Needed: the first half of a robot's forearm, which carries the drive that rolls the wrist. Datum: elbow axis y at mid-width, x along the forearm, z up.
- It swings in a 122 mm fork.
- Left: a reducer's output face at y = 46, diameter 72, with eight M6 threads on 48. The reducer's fixed body, diameter 84, surrounds it and reaches in to y = 49.
- Right: a 78 × 10 support bearing, flush at y = −59.
- Front: the roll axis runs along x at z = 35. Its reducer seats at x = 188 (flange 84, body 64, eight M4 on 74). The turning wrist begins at x = 205.5.
- A motor 63 across its corners is bolted behind that reducer beforehand and reaches back to x = 79.5.
- A harness enters along the elbow axis from the right and leaves through the motor's hollow shaft.
- Top: a pad at z = 88 with two spare M5 threads, at x = 42 and y = ±13. They go through the wall, so set screws close them against drink.
- Peak torque: 178 N m about the elbow, 56 about the roll axis.
- Splashes of drink. Sixty a year.

Two drives at right angles and a harness between them call for a closed shell with large mouths. A sand casting in A356 gives that with 6 mm walls, round two cores: one forms the room with its right and front mouths, and a small one the left seat, which a web parts from the room. The seats are then milled from three ways, and the top pad from above.

The housing is 118 mm wide, which leaves 2 mm to each cheek of the fork. A 10 mm web takes the elbow reducer's output. Its eight screws go in from the other side, through a 64 mm bore: their heads span 58 mm, so they pass, and the harness later uses the same way.

At the front, the 64 mm seat of the roll reducer is also the door for its motor. At 63 mm across the corners the motor slides through with half a millimetre all round, so reducer and motor go in as one unit and need no side opening or cover. The front face ends at x = 204.5, 1 mm short of the turning wrist.

The model, in CadQuery:

```python
"""Elbow housing."""

import math
import cadquery as cq

CLEAR = {3: 3.4, 4: 4.5, 5: 5.5, 6: 6.6, 8: 9, 10: 11}
LEAD_IN = 0.5
DRAFT, STOCK = 1.3, 2  # castings: draft, stock on machined faces
SUNK = 1
ZERO_MARK = (2, 1)  # diameter and depth of a drilled spot
PILOT = 2.5  # depth of the recess that centres a reducer's output or a motor
WRIST = (420, 35)  # the wrist centre on the elbow housing
R3 = {"body": 84, "outd": 72, "opcd": 48, "on": 8, "om": 6}  # high-torque unit 25
R4 = {"od": 84, "pcd": 74, "n": 8, "m": 4, "body": 64}  # high-torque hollow unit 17
BEARINGS = {"Elbow": (60, 78, 10, 105)}  # bore, outside, width, grams
HUB = 59
ELBOW_ROWS = ((0, -68, 68, -70, 84, 0.75), (15, -68, 68, -69, 84, 0.75), (60, -64, 64, -58, 85, 0.7), (120, -58, 58, -40, 86, 0.45),
              (185, -53, 53, -21, 87, 0.08), (210, -52, 52, -17, 87, 0))
ELBOW_WALL = 6
SEAM = 204.5
ELBOW_WEB = 36
ELBOW_PAD = 42
ELBOW_SPOT = ((94, 15), 12)  # a shallow spot face on the left side: its middle and diameter
REDUCER_4_SEAT = 188


def quarters(x, y0, y1, z0, z1, full):
    """The four arcs of a link's section at x. full: 0 an ellipse, 1 nearly square. They lean in from the parting at y = 0."""
    round_, square = [(1, 0), (1, 0.331), (0.866, 0.631)], [(1, 0), (1, 0.75), (1, 1)]
    half = [(a + (c - a) * full, b + (d - b) * full) for (a, b), (c, d) in zip(round_, square)]
    poles, mid, high = half + [p[::-1] for p in half[::-1]], (z0 + z1) / 2, (z1 - z0) / 2
    lean = math.tan(math.radians(DRAFT)) * min(1, 3 * full)
    return [cq.Edge.makeBezier([cq.Vector(x, y * u, mid + way * v * (high - lean * abs(y) * u)) for u, v in poles[::turn]])
            for y, way, turn in ((y1, 1, 1), (y0, 1, -1), (y0, -1, 1), (y1, -1, -1))]


def even(rows, count=26):
    """Rows at even steps, on curves that pass through the given ones without overshoot."""
    steps = [math.hypot(b[0] - a[0], max(abs(v - u) for u, v in zip(a[1:5], b[1:5]))) for a, b in zip(rows, rows[1:])]
    rates = [[(v - u) / h for u, v in zip(a, b)] for a, b, h in zip(rows, rows[1:], steps)]
    slopes = [rates[0], *([2 * p * q / (p + q) if p * q > 0 else 0 for p, q in zip(a, b)] for a, b in zip(rates, rates[1:])), rates[-1]]
    out = []
    for i in range(count):
        s, k = i * sum(steps) / (count - 1), 0
        while k < len(steps) - 1 and s > steps[k]:
            s, k = s - steps[k], k + 1
        t, h = s / steps[k], steps[k]
        out.append([(1 + 2 * t) * (1 - t) ** 2 * a + t * (1 - t) ** 2 * h * p + t * t * (3 - 2 * t) * b + t * t * (t - 1) * h * q
                    for a, b, p, q in zip(rows[k], rows[k + 1], slopes[k], slopes[k + 1])])
    return out


def inset(rows, wall):
    """The rows of the room behind a wall."""
    out = []
    for k, row in enumerate(rows):
        a, b = rows[max(k - 1, 0)], rows[min(k + 1, len(rows) - 1)]
        inner = [row[i] + wall * math.hypot(1, (b[i] - a[i]) / (b[0] - a[0])) * (1 if i % 2 else -1) for i in range(1, 5)]
        out.append((row[0], *inner, row[5]))
    return out


def skin(rows):
    """A link's smooth body through rows (x, y0, y1, z0, z1, full), closed at its first row by half a turn about y."""
    rows = even(rows)
    body = cq.Solid.makeLoft([cq.Wire.assembleEdges(quarters(*row)) for row in rows])
    x, y0, y1, z0, z1, _ = rows[0]
    mid = (z0 + z1) / 2
    axis = cq.Edge.makeLine(cq.Vector(x, y0, mid), cq.Vector(x, y1, mid))
    half = cq.Face.makeFromWires(cq.Wire.assembleEdges(quarters(*rows[0])[:2] + [axis]))
    barrel = cq.Solid.revolve(half, 180, cq.Vector(x, 0, mid), cq.Vector(x, -1, mid))
    return cq.Workplane(obj=body.fuse(barrel, tol=1e-4).clean())


def block(x0, x1, width):
    return cq.Workplane("XY").box(x1 - x0, width, 200, centered=(False, True, True)).translate((x0, 0, 0))


def zero_mark(plane, origin):
    """A drilled spot, sunk against the plane's y."""
    d, depth = ZERO_MARK
    return (
        cq.Workplane(plane, origin=origin)
        .polyline([(0, 1), (d / 2, 1), (d / 2, -depth), (0, -depth - 0.3 * d)])
        .close()
        .revolve(360, (0, 0, 0), (0, 1, 0))
    )


ELBOW_PAD_TOP = 88

# the cast body, with a pad on top
blank = (
    skin(ELBOW_ROWS)
    .intersect(block(-100, SEAM, 2 * HUB))
    .union(
        cq.Workplane("XY", origin=(ELBOW_PAD, 0, ELBOW_PAD_TOP - 8))
        .slot2D(26 + 18, 18, 90)
        .extrude(8)
    )
)

# the room in it, less the bosses around the two elbow seats
core = (
    skin(inset(ELBOW_ROWS, ELBOW_WALL))
    .intersect(block(-100, REDUCER_4_SEAT - 13, 2 * (HUB - ELBOW_WALL)))
    .cut(cq.Workplane("XZ", origin=(0, HUB, 0)).circle(100 / 2).extrude(HUB - ELBOW_WEB + STOCK))
    .cut(cq.Workplane("XZ", origin=(0, 15 - HUB, 0)).circle(92 / 2).extrude(15))
)

# stepped seats, with a lead-in at each step that fits
web_face = ELBOW_WEB + 10
left_seat = (
    cq.Workplane("XY")
    .polyline([
        (0, HUB + 3),
        ((R3["body"] + 3) / 2, HUB + 3),
        ((R3["body"] + 3) / 2, web_face + PILOT),
        (R3["outd"] / 2 + LEAD_IN, web_face + PILOT),
        (R3["outd"] / 2, web_face + PILOT - LEAD_IN),
        (R3["outd"] / 2, web_face),
        (0, web_face),
    ])
    .close()
    .revolve(360, (0, 0, 0), (0, 1, 0))
)

bearing_d, bearing_width = BEARINGS["Elbow"][1:3]
right_seat = (
    cq.Workplane("XY")
    .polyline([
        (0, -HUB - 3),
        (bearing_d / 2 + LEAD_IN, -HUB - 3),
        (bearing_d / 2 + LEAD_IN, -HUB),
        (bearing_d / 2, -HUB + LEAD_IN),
        (bearing_d / 2, -HUB + bearing_width),
        (72 / 2, -HUB + bearing_width),
        (72 / 2, -HUB + 20),
        (64 / 2, -HUB + 20),
        (64 / 2, ELBOW_WEB),
        (0, ELBOW_WEB),
    ])
    .close()
    .revolve(360, (0, 0, 0), (0, 1, 0))
)

front_seat = (
    cq.Workplane("XY", origin=(0, 0, WRIST[1]))
    .polyline([
        (SEAM + 6, 0),
        (SEAM + 6, (R4["od"] + 2) / 2),
        (REDUCER_4_SEAT, (R4["od"] + 2) / 2),
        (REDUCER_4_SEAT, R4["body"] / 2 + LEAD_IN),
        (REDUCER_4_SEAT - LEAD_IN, R4["body"] / 2),
        (SEAM - 36, R4["body"] / 2),
        (SEAM - 36, 0),
    ])
    .close()
    .revolve(360, (0, 0, 0), (1, 0, 0))
)

output_bolts = (
    cq.Workplane("XZ", origin=(0, web_face, 0))
    .polarArray(R3["opcd"] / 2, 0, 360, R3["on"])
    .circle(CLEAR[R3["om"]] / 2)
    .extrude(10)
)
flange_bolts = (
    cq.Workplane("YZ", origin=(REDUCER_4_SEAT, 0, WRIST[1]))
    .polarArray(R4["pcd"] / 2, 0, 360, R4["n"])
    .circle(R4["m"] / 2)
    .extrude(-13)
)
pad_holes = (
    cq.Workplane("XY", origin=(ELBOW_PAD, 0, ELBOW_PAD_TOP))
    .pushPoints([(0, -13), (0, 13)])
    .circle(5 / 2)
    .extrude(-12)
)
spot_face = (
    cq.Workplane("XZ", origin=(ELBOW_SPOT[0][0], HUB, ELBOW_SPOT[0][1]))
    .circle(ELBOW_SPOT[1] / 2)
    .extrude(SUNK)
)

housing = (
    blank
    .cut(core)
    .cut(left_seat)
    .cut(right_seat)
    .cut(front_seat)
    .cut(output_bolts)
    .cut(flange_bolts)
    .cut(pad_holes)
    .cut(spot_face)
    .cut(zero_mark("XY", (71, HUB, 0)))
    .cut(zero_mark("XZ", (SEAM - 4, 0.01, ELBOW_ROWS[-1][4])))
)

result = housing
```
